Design the rim between a hub motor and a rubber tyre. z is measured outward from the motor's inboard face.

The motor has a flange 100 mm across up to z 8, then a body 85 mm across. It ends in a flat face at z 62 with a 20 mm pilot, 2 mm high, and six M4 threads on a 67 mm circle. A hubcap sits on the rim's outer face at z 65 under the same screws. It also clamps the tyre's lip, which is 3 mm thick and lies on that face from radius 56 outward.

The EPDM tyre is pushed on from outside. Its free bore is 145.4 mm at z 2.5 and 143.8 at z 65, and it should be stretched by about 2 %. It will be moulded to match whatever drives it. The tread's base has a radius of about 80 mm.

The wheel carries up to 150 N near z 37 and drives with 5 N m at peak, outdoors and wet. 100,000 a year.

The load lies 25 mm inboard of the only face that can hold the rim, so this is a cup hung from its outer web. PA6-GF30 is stiff enough for it, and moulding costs less than a casting that would also need paint.

The web is 3 mm thick and the barrel 2.6. Inside the barrel, a thin ring at radius 52 to 53 and ten ribs between the two stiffen it. The ring stops at z 22, short of the motor's flange.

The barrel is 148.6 mm across at z 2.5 and 147 at z 65. That stretches the tyre by 2.2 % and gives the mould its draft. A flange of 77 mm radius stops the tyre inboard.

Ten keys, 1.4 mm high, carry the drive: 5 / 0.075 / 10 = 7 N each, and the hubcap holds the tyre's lip against the web, so the tyre needs no glue. They narrow outward, from about 4.4 to 2.8 mm, so the tyre slides on easily.

The part in build123d (millimetres):

```python
"""Rear rim."""

import math
from functools import cache
from build123d import *

CUT = Mode.SUBTRACT


def oblong(x0, x1, y0, y1, r=0):
    return [(x0, y0, r), (x1, y0, r), (x1, y1, r), (x0, y1, r)]


def polar(r, angle):
    return r * math.cos(math.radians(angle)), r * math.sin(math.radians(angle))


WALL = 3
MOTOR_FACE = 62
WHEEL_BOLTS, WHEEL_PILOT = [polar(33.5, 60 * k) for k in range(6)], 20
WEB = MOTOR_FACE + WALL
TYRE_Z = (2.5, 72)
LUGS = 10
FIRST_LUG = 16
RIM_R = (74.3, 73.5)


def bends(corners, inset=0, z=0, slope=0):
    """For each rounded corner (x, y, radius), drawn in by inset, on the plane z + slope * x: where its arc starts, the corner, where the arc ends, and half its angle."""
    flat = [Vector(x, y) for x, y, _ in corners]
    hand = math.copysign(1, sum(p.cross(q).Z for p, q in zip(flat, flat[1:] + flat[:1])))
    points, radii, found = [], [], []
    for k, p in enumerate(flat):
        a, b = (p - flat[k - 1]).normalized(), (flat[(k + 1) % len(flat)] - p).normalized()
        q = p + Vector(-a.Y - b.Y, a.X + b.X) * (hand * inset / (1 + a.dot(b)))
        points.append(Vector(q.X, q.Y, z + slope * q.X))
        radii.append(corners[k][2] and max(corners[k][2] - inset * math.copysign(1, a.cross(b).Z * hand), 0.5))
    for k, (p, r) in enumerate(zip(points, radii)):
        a, b = (p - points[k - 1]).normalized(), (points[(k + 1) % len(points)] - p).normalized()
        half = math.radians(a.get_angle(b)) / 2
        found.append((p - a * r * math.tan(half), p, p + b * r * math.tan(half), half))
    return found


def outline(corners, inset=0, z=0, slope=0):
    """The closed wire through those corners."""
    found, edges = bends(corners, inset, z, slope), []
    for k, (start, corner, end, _) in enumerate(found):
        edges.append(Edge.make_line(found[k - 1][2], start))
        if corners[k][2]:
            edges.append(Edge.make_tangent_arc(start, corner - start, end))
    return Wire(edges)


def blend(*wires):
    """The solid that runs straight from each outline to the next."""
    return Solid.make_loft(wires, ruled=True)


def peg(x, y, z0, z1, d, draft=0):
    """A round boss or hole, d across at z0, drafted so that it narrows toward z1."""
    base, high = Plane((x, y, z0), x_dir=(1, 0, 0), z_dir=(0, 0, z1 - z0)), abs(z1 - z0)
    return Solid.make_cone(d / 2, d / 2 - high * math.tan(math.radians(draft)), high, base) if draft else Solid.make_cylinder(d / 2, high, base)


def turned(profile):
    """A section (radius, z) revolved about z."""
    return Solid.revolve(Face(Wire.make_polygon([(r, 0, z) for r, z in profile])), 360, Axis.Z)


def around(shape, count, start=0):
    return [Rot(0, 0, start + 360 * k / count) * shape for k in range(count)]


def wheel_face():
    """The holes by which a wheel sits on its motor."""
    return [peg(x, y, MOTOR_FACE - 1, WEB + 1, 4.5) for x, y in WHEEL_BOLTS] + [peg(0, 0, MOTOR_FACE - 1, WEB + 1, WHEEL_PILOT + 0.2)]


def tyre_keys(play):
    """Ribs on the rim that the tyre is keyed on"""
    rows = [(TYRE_Z[0] - 1, RIM_R[0], 2.2), (WEB, RIM_R[1], 1.4)]
    return around(blend(*(outline(oblong(r - 2.2, r + 1.4 + play, -half - play, half + play), z=z) for z, r, half in rows)), LUGS, FIRST_LUG)


@cache
def make_rear_rim():
    wide, narrow = RIM_R
    with BuildPart() as rim:
        add(turned([(wide - 2.6, 0), (77, 0), (77, TYRE_Z[0]), (wide, TYRE_Z[0]), (narrow, WEB), (0, WEB), (0, MOTOR_FACE), (51.4, MOTOR_FACE), (51.8, 22), (53.2, 22), (53.7, MOTOR_FACE), (narrow - 2.6, MOTOR_FACE)]))
        add(tyre_keys(0) + around(blend(outline(oblong(52.5, 72, -1.1, 1.1), z=MOTOR_FACE + 1), outline(oblong(52.5, 72.6, -0.7, 0.7), z=24)), LUGS, FIRST_LUG + 180 / LUGS))
        add(wheel_face(), mode=CUT)
    return rim.part


result = make_rear_rim()
```
